Design the cover that closes the left wheel's well and holds its swinging arm down. Datum: robot centre on the floor, x left, y rearward, z up.

- Arm pivot: y = −55.2, z = 30; journals 28 wide at x = 75 to 79 and 7.9 wide at x = 104 to 107. The pan holds their lower halves.
- Arm: x = 80.8 to 101.2. Stop its top at z = 45.5 near y = −2, against 300 N for a moment. Stop its 23° drop by its upright horn, 8 wide, above the pivot.
- Wheel: 60 × 16, x = 104 to 120, axle at y = 0, z = 30.
- Well in the pan: L-shaped, x = 78 to 104.4 from y = −72.9 to 32.9, and out to x = 122.4 behind y = −36.4. Its rim is 2.1 wide, at z = 30.
- A 9.2 N spring at x = 81.9, z = 58.5 pulls forward; its rear hook bears at y = 10.2.
- Lift switch: base z = 49.8, holes at x = 86.25 and 95.75, y = −67.85.
- Pan bosses: 6.4 wide, tops z = 30, pilots 2.3, at (91, −80.5), (70.5, 20) and (130, 16).
- Shell above: z = 63.6 over the spring's rear hook, falling to 59 at x = 124. A window in it, x = 99 to 127 and y = −28 to 25, leaves room over the wheel up to the lid, at z = 64.

20 a year.

Everything the arm needs from above meets in this piece: bearing caps, both stops, spring anchor and switch seat. At 20 a year, sintered PA12 makes that shape without tooling.

- The walls are 2 mm. A low roof covers the arm and a higher arch the wheel.
- The up-stop is a pad under the roof at z = 45.5, y = −4 to 0. A 3 mm rib above it, up to z = 54, ties it to the inner wall and the arch.
- Three lugs, 3.5 mm thick between gussets, carry the stop's pull into the screws.
- The horn passes through a slot whose rear face slopes at 23°, so the dropped horn lies flat on it.
- Two collars find the pan's bosses with 0.15 mm of play a side. One is round; the other is long, to take up scatter between the prints.
- The spring's post is 4.4 mm thick and ends 0.5 mm under the shell, so its 0.8 mm hook cannot climb off.

CAD program (CadQuery, mm):

```python
"""Left wheel hood. Spring and switch lie open on its roof."""

import math
import cadquery as cq

THIN = 2
DRAFT, TALL_DRAFT = 1, 0.6  # degrees by which short and tall shapes widen toward their roots; the hood's walls lean by the second
SMALL, LARGE = 2.2, 2.9  # thread-forming screws
PILOT = {SMALL: 1.75, LARGE: 2.3}
CLEAR = {SMALL: 2.5, LARGE: 3.3}
BOSS = {SMALL: 5, LARGE: 6.4}
BODY_R = 165
CROWN_Z, CROWN_ACROSS, CROWN_ALONG = 75, 900, 3000  # height in the middle, radii across and along
GROOVE = 4.5
SUB_DECK = 3
WHEEL_D = 60
AXLE_Z, CASE_X = WHEEL_D / 2, 83
MODULE = 0.6
PINION_TEETH = 12
CLUSTER_TEETH = 32
OUTPUT_TEETH = 40
STAGE, LAST_STAGE = MODULE * (PINION_TEETH + CLUSTER_TEETH) / 2, MODULE * (PINION_TEETH + OUTPUT_TEETH) / 2
ARM = LAST_STAGE + 3 * STAGE  # the arm swings about the motor's axis
CASE_R = 15.5
CASE_WALL = 2.2
SLEEVE_D = 28
STUB_D = 8
HORN_R = 4
DROP = 23
WELL_X0, WELL_X1, WELL_X2, WELL_Y0, WELL_Y1, WELL_Y2 = 78.4, 104, 122, -72.5, -36, 32.5
HOOD_Z, ARCH_Z, HOOD_SCREWS = 46.2, 61.3, [(91, -80.5), (70.5, 20), (130, 16)]
HOOD_LUG, LUG_T, GUSSET_T, GUSSET_Z, ROOF_RIB_Z = 13, 3.5, 2.2, 45, 54
CHEEKS = [(WELL_X0 - 1.9, WELL_X0 - 0.4, 18, 57), (WELL_X1, WELL_X1 + 1.8, -18, 59.5)]  # ribs over the saddles: x0, x1, rear end, top
EYE = 28.5
ARM_SPRING_X, ARM_SPRING_Y, ARM_POST_D = CASE_X - CASE_WALL / 2, 8, 4.4  # the post on the hood
ARM_SPRING = dict(wire=0.8, outer=6.5, active_coils=48, free_length=49)  # inside its hooks
LIFT_AT = (91, -67.85, 49.8)
LIFT_PITCH = 9.5


def lean(height, draft=DRAFT):
    return abs(height) * math.tan(math.radians(draft))


def crown(x, y):
    """Height of the robot's top face; the shell's underside lies GROOVE + SUB_DECK lower."""
    return CROWN_Z - x * x / (2 * CROWN_ACROSS) - y * y / (2 * CROWN_ALONG)


def peg(x, y, root, tip, d, draft=DRAFT):
    """A round boss or hole, d across at its tip and wider toward its root."""
    cone = cq.Solid.makeCone(d / 2 + lean(tip - root, draft), d / 2, abs(tip - root),
                             cq.Vector(x, y, root), cq.Vector(0, 0, tip - root))
    return cq.Workplane(obj=cone)


def long_peg(middle, along, root, tip, d, draft=DRAFT):
    """A peg drawn out by along to both sides of its middle."""
    plane = cq.Plane((middle.x, middle.y, root), along.toTuple(), (0, 0, tip - root))
    width = d + 2 * lean(tip - root, draft)
    return cq.Workplane(plane).slot2D(2 * along.Length + width, width).extrude(abs(tip - root), taper=draft)


def bar(x0, x1, y0, y1, root, tip, draft=DRAFT):
    """A rib, pad or pocket, true at its tip and wider toward its root."""
    plane = cq.Plane(((x0 + x1) / 2, (y0 + y1) / 2, root), (1, 0, 0), (0, 0, tip - root))
    wider = 2 * lean(tip - root, draft)
    return cq.Workplane(plane).rect(abs(x1 - x0) + wider, abs(y1 - y0) + wider).extrude(abs(tip - root), taper=draft)


def across(points, half):
    """An outline of (y, z), drawn out to both sides."""
    return cq.Workplane("YZ").polyline(points).close().extrude(half, both=True)


def saddles():
    """Seats of the left arm's two trunnions."""
    sleeve = cq.Workplane("YZ", origin=(WELL_X0 - 4, -ARM, AXLE_Z)).circle((SLEEVE_D + 0.3) / 2).extrude(5)
    stub = cq.Workplane("YZ", origin=(WELL_X1 - 1, -ARM, AXLE_Z)).circle((STUB_D + 0.25) / 2).extrude(5)
    return sleeve, stub


def hood_body(grow):
    """The left hood's room, made larger by grow."""
    x0, x1, x2, y0, y1, y2 = WELL_X0 - grow, WELL_X1 + grow, WELL_X2 + grow, WELL_Y0 - grow, WELL_Y1 - grow, WELL_Y2 + grow
    root = AXLE_Z - (0 if grow else 1)
    box = bar(x0, x1, y0, y2, root, HOOD_Z + grow, TALL_DRAFT)
    box = box.faces(">Z").edges(">Y").fillet(12 + grow)
    arch = bar(WELL_X1 - 1.5 - grow, x2, y1, y2 + 0.3, root, ARCH_Z + grow, TALL_DRAFT)
    arch = arch.faces(">Z").edges("<Y or >Y").fillet(26 + grow)
    return box.union(arch)


def horn_slot():
    """The horn and its screw stand up through the roof; the slot's sloping rear face stops the dropped arm."""
    a = math.radians(DROP)
    rear = lambda z: -ARM + (z - AXLE_Z) * math.tan(a) + (HORN_R + 0.05) / math.cos(a)
    front, top = -ARM - HORN_R - 0.8, HOOD_Z + THIN + 0.5
    profile = across([(front, HOOD_Z), (rear(HOOD_Z), HOOD_Z), (rear(top), top), (front - lean(top - HOOD_Z), top)], BODY_R)
    return profile.intersect(bar(CASE_X - CASE_WALL - 0.7, WELL_X1 - 0.3, -BODY_R, 0, top, HOOD_Z))


def hood_lug(x, y):
    """A screw lug between two gussets."""
    way = cq.Vector(min(max(x, WELL_X0), WELL_X2) - x, max(y, WELL_Y0) - y, 0)
    reach, top = way.Length, AXLE_Z + LUG_T
    slope = across([(-2, AXLE_Z + 1), (-2, top), (reach - THIN, GUSSET_Z), (reach, GUSSET_Z), (reach, AXLE_Z + 1)], HOOD_LUG)
    lug = (
        cq.Workplane("XY", origin=(0, (reach + 2) / 2, AXLE_Z))
        .slot2D(reach + 2 + HOOD_LUG, HOOD_LUG, 90)
        .extrude(LUG_T)
    )
    for s in (1, -1):
        gusset = bar(s * (HOOD_LUG / 2 - 0.5 - GUSSET_T), s * (HOOD_LUG / 2 - 0.5), -5, 15, AXLE_Z, GUSSET_Z, TALL_DRAFT)
        lug = lug.union(slope.intersect(gusset))
    return lug.rotate((0, 0, 0), (0, 0, 1), math.degrees(math.atan2(-way.x, way.y))).translate((x, y, 0))


x, y, z = LIFT_AT
screws, roof = [(x + s * LIFT_PITCH / 2, y) for s in (1, -1)], HOOD_Z + THIN / 2
post_top = round(crown(ARM_SPRING_X + ARM_POST_D / 2, ARM_SPRING_Y) - GROOVE - SUB_DECK - 0.5, 1)  # so near the shell that no hook climbs off
front, outer = cq.Vector(*HOOD_SCREWS[0], 0), cq.Vector(*HOOD_SCREWS[2], 0)
along = (outer - front).normalized() * 0.4

hood = hood_body(THIN)
for spot in HOOD_SCREWS:
    hood = hood.union(hood_lug(*spot))
for x0, x1, end, top in CHEEKS:
    hood = hood.union(bar(x0, x1, WELL_Y0, end, roof, top, TALL_DRAFT))
hood = hood.union(bar(WELL_X0 - 1, WELL_X1 - 2, -3.5, -0.5, roof, ROOF_RIB_Z))  # backs the stop under it
hood = hood.cut(hood_body(0)).cut(horn_slot())
hood = hood.union(bar(WELL_X0 - 1, WELL_X1 - 2, -4, 0, roof, AXLE_Z + CASE_R))  # stop that carries the robot, on both plates of the arm
hood = hood.union(peg(ARM_SPRING_X, ARM_SPRING_Y, roof, post_top, ARM_POST_D, TALL_DRAFT))
hood = hood.union(bar(ARM_SPRING_X - 0.7, ARM_SPRING_X + 0.7, ARM_SPRING_Y - 12, ARM_SPRING_Y + 10,
                      roof, AXLE_Z + EYE - ARM_SPRING["outer"] / 2 - 0.3))
for sx, sy in screws:
    for tip in (z, z - 6.8):
        hood = hood.union(peg(sx, sy, roof, tip, 4.6))

# Two collars find the pan's bosses, a round one beside the trunnions and a long one, with 0.15 of play a side
hood = (
    hood
    .union(peg(front.x, front.y, AXLE_Z, AXLE_Z - THIN, 9.4))
    .union(long_peg(outer, along, AXLE_Z, AXLE_Z - THIN, 9.4))
    .cut(peg(front.x, front.y, AXLE_Z - THIN, AXLE_Z, BOSS[LARGE] + 0.3, 10))
    .cut(long_peg(outer, along, AXLE_Z - THIN, AXLE_Z, BOSS[LARGE] + 0.3, 10))
)

pilots = cq.Workplane("XY", origin=(0, 0, z)).pushPoints(screws).circle(PILOT[SMALL] / 2).extrude(-7)
clearances = cq.Workplane("XY", origin=(0, 0, AXLE_Z)).pushPoints(HOOD_SCREWS).circle(CLEAR[LARGE] / 2).extrude(LUG_T)
hood = hood.cut(pilots).cut(clearances)
for seat in saddles():
    hood = hood.cut(seat)

result = hood
```
